This is the rear half of a drone's tilting camera housing; it closes the front half on the plane of the tilt axis. From that axis (x right, y back, z up) the front half is 19.2 mm wide and 13.4 high, with bosses for 1.2 mm screws at x, z = (-6, 4.7) and (6, -4.7). A 6 mm gear motor case, which stands still, enters from the left as far as x = 4.6. Its 2 mm output shaft, with a flat 0.5 mm off centre, runs on to x = 7.7 and must turn the housing with up to 20 mN m. On the right a fixed 3 mm pin enters 1.4 mm. Above, a plate lies at z = 10.2. A stop hangs from it to z = 6.7, between x = ±3.8 and y = -4.4 to -3.2, and must halt the camera looking straight down. An 8 mm ribbon leaves at the back. Yearly number: 100,000.

As the camera looks down, its back swings up past the hanging stop, whose nearest corner is 7.4 mm from the axis. A square back would reach 9.5 mm and jam. This one is rounded to stay within 7.2 mm, 0.2 mm short of the stop. A lug sticks out to 8.2 mm at the back, and it meets the stop at 90 degrees. At 20 mN m it presses with about 2.7 N.

The housing is ABS with 1.1 mm walls. Its edge holds half of each bore: 6.2 mm on the motor's case, 3.2 mm on the pin, and a flatted one in a 2.2 mm cross rib, which the shaft turns. Split on the axis, all three are open half-rounds that the mould's core forms without slides.

The two screw seats stand out of the round back as flats, clear of the stop's width. A slot of 8.8 x 1.4 mm passes the ribbon.

The model, in FreeCAD:

```python
"""Camera back."""

import math

import FreeCAD as App
import Part
from FreeCAD import Vector

DRAFT = 1.0
WALL = 1.1
SMALL_SCREW = 1.2
SLIP = 0.2                      # play of moulded pivots and spigots, on the diameter
CAM_HALF = 9.6
CAM_R = 6.7
CAM_BOSS_D, CAM_SEAT = 3.2, 6.5
CAM_SCREWS = [(-6, 4.7), (6, -4.7)]                         # x, z
TILT_MOTOR_D, TILT_MOTOR_X, TILT_SHAFT_D, TILT_FLAT = 6, (-12.2, 4.6), 2, 0.5
DRIVE_RIB_X, TRUNNION_D = (5.1, 7.3), 3
TILT_STOP_HALF, TILT_STOP_AT, TILT_STOP_THICK, TILT_LUG = 3.8, 3.2, 1.2, 8.2


def lean(degrees):
    return math.tan(math.radians(degrees))


def both_sides(half):
    return [*half, *((-x, y, r) for x, y, r in reversed(half))]


def oblong(x0, x1, y0, y1, radius=0):
    return [(x1, y0, radius), (x1, y1, radius), (x0, y1, radius), (x0, y0, radius)]


def outline(corners, grow=0):
    """The closed outline through corners (x, y, radius), anticlockwise, grown outward."""
    arcs = []
    for before, (x, y, radius), after in zip([corners[-1], *corners], corners, [*corners[1:], corners[0]]):
        come = Vector(x - before[0], y - before[1], 0).normalize()
        go = Vector(after[0] - x, after[1] - y, 0).normalize()
        turn = math.atan2(come.cross(go).z, come.dot(go))
        corner = Vector(x, y, 0) + Vector(come.y + go.y, -come.x - go.x, 0) * (grow / (1 + come.dot(go)))
        radius = radius and max(radius + grow * math.copysign(1, turn), 0.2)
        reach, sag = radius * math.tan(abs(turn) / 2), radius / math.cos(turn / 2) - radius
        middle = corner + (go - come).normalize() * sag if radius else None
        arcs.append((corner - come * reach, middle, corner + go * reach))
    edges = []
    for (start, middle, end), following in zip(arcs, [*arcs[1:], arcs[0]]):
        if middle is not None:
            edges.append(Part.Arc(start, middle, end).toShape())
        edges.append(Part.LineSegment(end, following[0]).toShape())
    return Part.Wire(edges)


def prism(corners, z0, z1, draft=0):
    """An outline at z0, drawn out to z1; a positive draft narrows it on the way."""
    start = outline(corners).translated(Vector(0, 0, z0))
    if not draft:
        return Part.Face(start).extrude(Vector(0, 0, z1 - z0))
    end = outline(corners, -abs(z1 - z0) * lean(draft)).translated(Vector(0, 0, z1))
    return Part.makeLoft([start, end], True, True)


def pin(x, y, d, z0, z1, draft=0):
    """A round pin, d across at z0, that thickens toward z1 by its draft."""
    base, way, length = Vector(x, y, z0), Vector(0, 0, z1 - z0), abs(z1 - z0)
    if not draft:
        return Part.makeCylinder(d / 2, length, base, way)
    return Part.makeCone(d / 2, d / 2 + length * lean(draft), length, base, way)


def along_x(shape):
    """A shape drawn about z, laid along the tilt axis."""
    return shape.rotated(Vector(0, 0, 0), Vector(1, 1, 1), 120)


def along_y(shape):
    """A shape drawn about z, laid so that its z points forward."""
    return shape.rotated(Vector(0, 0, 0), Vector(1, 0, 0), 90)


def tilt_shaft(grow, x0, x1):
    flat = prism(oblong(-3, 3, TILT_FLAT + grow / 2, 3), x0 - 1, x1 + 1)
    return along_x(pin(0, 0, TILT_SHAFT_D + grow, x0, x1).cut(flat))


def drive_rib(depth):
    # The cross rib that the flat of the gearmotor's shaft turns
    return along_y(prism(oblong(*DRIVE_RIB_X, -CAM_R, CAM_R), 0, depth, -0.6))


def camera_bores():
    # The left wall runs on the gearmotor's case and the right one on the fixed pin
    return [along_x(pin(0, 0, TILT_MOTOR_D + SLIP, -12, -8)), tilt_shaft(0.04, TILT_MOTOR_X[1], DRIVE_RIB_X[1] + 0.7),
            along_x(pin(0, 0, TRUNNION_D + SLIP, 8, 12))]


def camera_barrel(wall):
    half, r = CAM_HALF - wall, CAM_R - wall
    barrel = along_y(prism(oblong(-half, half, -r, r, 1.8 - wall), 0, -r - 1, DRAFT))
    section = prism(both_sides([(r + 1, -r, 0), (r + 0.1, -1, 0), (r - 0.25, r, r - 1.2)]), -12, 12)
    return barrel.common(section.rotated(Vector(0, 0, 0), Vector(0, 1, 0), -90))


# Rounded so that it clears the hanging stop as it tilts
back = camera_barrel(0).cut(camera_barrel(WALL))
back = back.fuse(drive_rib(-CAM_R).common(camera_barrel(WALL / 2))).removeSplitter()
# Screw bosses, which stand out of the round back as flat seats
for x, z in CAM_SCREWS:
    back = back.fuse(along_y(pin(x, z, CAM_BOSS_D, 0, -CAM_SEAT))).removeSplitter()
    back = back.cut(along_y(pin(x, z, SMALL_SCREW + 0.1, -CAM_R, 0, 0.5)))
for bore in camera_bores():
    back = back.cut(bore)
# The lug that meets the hanging stop when the camera looks straight down
lug = prism(oblong(-TILT_STOP_HALF, TILT_STOP_HALF, TILT_STOP_AT - TILT_STOP_THICK, TILT_STOP_AT), -TILT_LUG, -5.5)
back = back.fuse(along_y(lug)).removeSplitter()
# Slot for the ribbon
back = back.cut(along_y(prism(oblong(-4.4, 4.4, -0.7, 0.7, 0.4), -4.5, -8)))

result = back.removeSplitter()
Part.show(result)
```
